Each lane of a contactor closes when a moving strip lands on two fixed contacts and carries 12 A between them; with four in each unit, 1,200,000 are needed a year, each for a million operations. Measured from the strip's centre, silver-nickel tips 4 mm across are welded to its rear face 8.6 mm above and below, and a spring of 3.1 mm inside diameter presses on its front face with up to 3.1 N. It sits across a slider block 9.4 mm high, in a window 5.5 mm wide and 7.9 mm deep, of which a spring pip takes 1 mm; it has to go in endways with its tips on and then stay in, and the housing leaves it a passage 6.9 mm wide and 22.3 mm high.

The strip has to carry 12 A and still thread through a small window. I blank it from 1.2 mm copper, which conducts well, and silver-plate it after the tips are welded on.

The ends are 6.4 mm wide, so the strip passes on edge through the 6.9 mm beside the spring pip. The neck is 4.8 mm wide, 4.9 mm across its corners, and turns flat inside the 5.5 mm window. The wider ends then cannot slip back through. The neck is 9.8 mm long, which leaves 0.2 mm at each end of the block.

At the neck the current density is 12 / (4.8 x 1.2) = 2.1 A/mm². The spring bends the strip with 1.55 N x 8.6 mm = 13.3 N mm. Counting only the 2.4 mm of width beside the pip, that is 13.3 / 0.58 = 23 MPa.

A half-sheared pip, 2.4 mm across and 0.6 mm high, centres the spring without another piece.

The part in build123d (millimetres):

```python
"""Bridge, built about its centre: x across, y up, z toward the front. The rear face, which takes the tips, is at z = 0."""

from build123d import *

PLAY = 0.2
CUT = Mode.SUBTRACT
BRIDGE_END, BRIDGE_W, BRIDGE_T, NECK_W, PIP_D, PIP_H = 11, 6.4, 1.2, 4.8, 2.4, 0.6
TOWER_H = 4.7


def placed(outline, su=1, sv=1, du=0):
    """An outline flipped by su and sv, and shifted by du."""
    return [(du + su * u, sv * v, *r) for u, v, *r in outline]


def mirrored(half):
    return half + placed(half, -1)[::-1]


def quartered(quarter):
    return mirrored(quarter + placed(quarter, 1, -1)[::-1])


def section(axis, at):
    return {"X": Plane.YZ.offset(at), "Y": Plane.XZ.offset(-at), "Z": Plane.XY.offset(at)}[axis]


def draw_out(sketch, axis, start, end, mode, taper):
    way = Vector(*[(axis == a) * (end - start) for a in "XYZ"]).normalized()
    with BuildPart(mode=Mode.PRIVATE) as feature:
        extrude(sketch.sketch, amount=abs(end - start), dir=way)
        if taper:
            draft([f for f in feature.faces() if abs(f.normal_at().dot(way)) < 0.5], Plane(section(axis, start).origin, z_dir=way), taper)
    add(feature.part, mode=mode)


def prism(axis, outline, start, end, mode=Mode.ADD, taper=0):
    """Sketches an outline at start and extrudes it along the axis to end, narrowing by taper."""
    with BuildSketch(section(axis, start)) as sketch:
        Polygon(*[p[:2] for p in outline], align=None)
        for u, v, r in (p for p in outline if p[2:] and p[2]):
            fillet(sketch.vertices().sort_by_distance((u, v))[0], r)
    draw_out(sketch, axis, start, end, mode, taper)


def rod(axis, centre, d, start, end, mode=Mode.ADD, taper=0):
    with BuildSketch(section(axis, start)) as sketch:
        with Locations(centre):
            Circle(d / 2)
    draw_out(sketch, axis, start, end, mode, taper)


BRIDGE = quartered([(BRIDGE_W / 2, BRIDGE_END, 1.5), (BRIDGE_W / 2, TOWER_H + PLAY, 0.3), (NECK_W / 2, TOWER_H + PLAY, 0.3)])

with BuildPart() as part:
    prism("Z", BRIDGE, 0, BRIDGE_T)
    rod("Z", (0, 0), PIP_D, BRIDGE_T, BRIDGE_T + PIP_H)  # half-sheared seat for the spring
    rod("Z", (0, 0), PIP_D, 0, PIP_H, CUT)

result = part.part
```
